A drag chain stands in a trough beside a moving carriage, and this bracket holds the trough.

Seen from the front, with the left of the two carriage screws as datum:
- Carriage screws M5 at 0 and 24 to the right, on a flat seat that runs from 37 below to 24 above them.
- Trough screws M4 at 51 and 67 to the right, 94 up, on an upright face 78 forward of the seat.
- A bundle of tubes 12 mm thick rises into the trough 59 to the right, 50 up and 56 forward.
- A hand lever turns in the space more than 34 to the right and more than 7 below the screws. From 25 in front of the seat, and anywhere more than 84 to the right, its handle rises to 3 above the screws. Keep all of this free.
- Chain, trough and tubes weigh up to 1 kg, have their centre about 300 above the screws and are shaken at up to 5 g.
- 600 a year.

Two upright faces, one 78 mm in front of the other, can be joined by a single strip with two bends. I cut it by laser from 4 mm S355, bend it at an inner radius of 4 and powder coat it.

1 kg at 5 g is 49 N. Shaken up and down, it has 78 mm of reach, which makes 3.8 N m. Shaken forward and back, it acts about 250 mm above the narrowest section, which makes 12 N m. That section, with about 26 mm of metal left beside the hole for the tubes, then sees about 180 MPa, half of the 355 MPa at which the steel yields. 3 mm sheet would see over 300 MPa, so the thickness is there for strength as well as for stiffness, so that the trough doesn't sway. Half the yield covers a rare jolt. If every stroke gave one of 5 g, the sheet could crack beside the hole in time. It would then have to be 6 mm thick, with a 20 mm hole and longer screws, and would see about 90 MPa.

The tubes come up where the sloping part runs, so they pass through an 18 mm hole square to the slope. The sheet to the left of the trough has no work higher up and is cut away in a large curve. On the right the lower edge stops 5 mm below the screws, which leaves the hand lever its space. A 40 mm wide tongue goes on down the seat and steadies the joint.

The model, in CadQuery:

```python
"""Chain foot. Seen from the front, x runs to the right, y to the back and z up; the left carriage screw meets the seat at x -10, y -52, z 59."""

import math
import cadquery as cq

CLEAR = {3: 3.4, 4: 4.5, 5: 5.5, 6: 6.6, 8: 9, 10: 11}
FRONT_Y = -52
CHAIN_FOOT_T, CHAIN_FOOT_SCREWS = 4, [(-10, 59), (14, 59)]
CHAIN_FOOT_CUT = 54  # lower edge on the right; leaves the hand lever room to lift and ratchet
CHAIN_X = 49
CHAIN_Y = -119
CHAIN_H = 22
CHAIN_FACE_Y = CHAIN_Y - CHAIN_H / 2
TROUGH_SLOT_Z, TROUGH_SCREW_X = 153, (-8, 8)
CHAIN_WAY = -108, 109  # the tubes pass up through the chain foot here

TROUGH_SCREWS = [(CHAIN_X + x, TROUGH_SLOT_Z) for x in TROUGH_SCREW_X]


def make_chain_foot():
    t, x0, x1 = CHAIN_FOOT_T, -18, CHAIN_X + 19
    back_y = CHAIN_FACE_Y + t
    run = FRONT_Y - back_y
    long = math.hypot(44, run)
    drop = t * math.tan(math.atan2(run, 44) / 2)
    top = TROUGH_SLOT_Z + 9

    # the bent sheet
    foot = (
        cq.Workplane("YZ", origin=(x0, 0, 0))
        .polyline([
            (FRONT_Y, 25), (FRONT_Y, 76), (back_y, 120), (back_y, top),
            (CHAIN_FACE_Y, top), (CHAIN_FACE_Y, 120 - drop), (FRONT_Y - t, 76 - drop), (FRONT_Y - t, 25),
        ])
        .close()
        .extrude(x1 - x0)
    )
    bends = [
        (FRONT_Y, 76, 2 * t),
        (FRONT_Y - t, 76 - drop, t),
        (back_y, 120, t),
        (CHAIN_FACE_Y, 120 - drop, 2 * t),
    ]
    for y, z, r in bends:
        foot = foot.edges(cq.selectors.NearestToPointSelector(((x0 + x1) / 2, y, z))).fillet(r)

    # room for the hand lever, lower right
    lever_room = (
        cq.Workplane("XZ")
        .moveTo(22, 0)
        .lineTo(22, CHAIN_FOOT_CUT)
        .lineTo(x1 - 17, CHAIN_FOOT_CUT)
        .tangentArcPoint((x1, CHAIN_FOOT_CUT + 17), relative=False)
        .lineTo(x1 + 1, CHAIN_FOOT_CUT + 17)
        .lineTo(x1 + 1, 0)
        .close()
        .extrude(70)
    )

    # upper left corner, cut square to the slope
    slope = cq.Plane(origin=(0, FRONT_Y, 76), xDir=(1, 0, 0), normal=(0, -44, -run))
    corner = (
        cq.Workplane(slope)
        .moveTo(x0 - 1, 20)
        .lineTo(x0, 20)
        .lineTo(x0, long - 16 - 36)
        .tangentArcPoint((x0 + 36, long - 16), relative=False)
        .lineTo(x1 - 38 - 4, long - 16)
        .tangentArcPoint((x1 - 38, long - 16 + 4), relative=False)
        .lineTo(x1 - 38, long + 60)
        .lineTo(x0 - 1, long + 60)
        .close()
        .extrude(60, both=True)
    )

    way = (
        cq.Workplane(cq.Plane(origin=(CHAIN_X, *CHAIN_WAY), xDir=(1, 0, 0), normal=(0, -44, -run)))
        .circle(18 / 2)
        .extrude(2 * t, both=True)
    )
    foot_screws = (
        cq.Workplane("XZ", origin=(0, FRONT_Y, 0))
        .pushPoints(CHAIN_FOOT_SCREWS)
        .circle(CLEAR[5] / 2)
        .extrude(t)
    )
    trough_screws = (
        cq.Workplane("XZ", origin=(0, back_y, 0))
        .pushPoints(TROUGH_SCREWS)
        .circle(CLEAR[4] / 2)
        .extrude(t)
    )
    return foot.cut(lever_room).cut(corner).cut(way).cut(foot_screws).cut(trough_screws)


result = make_chain_foot()
```
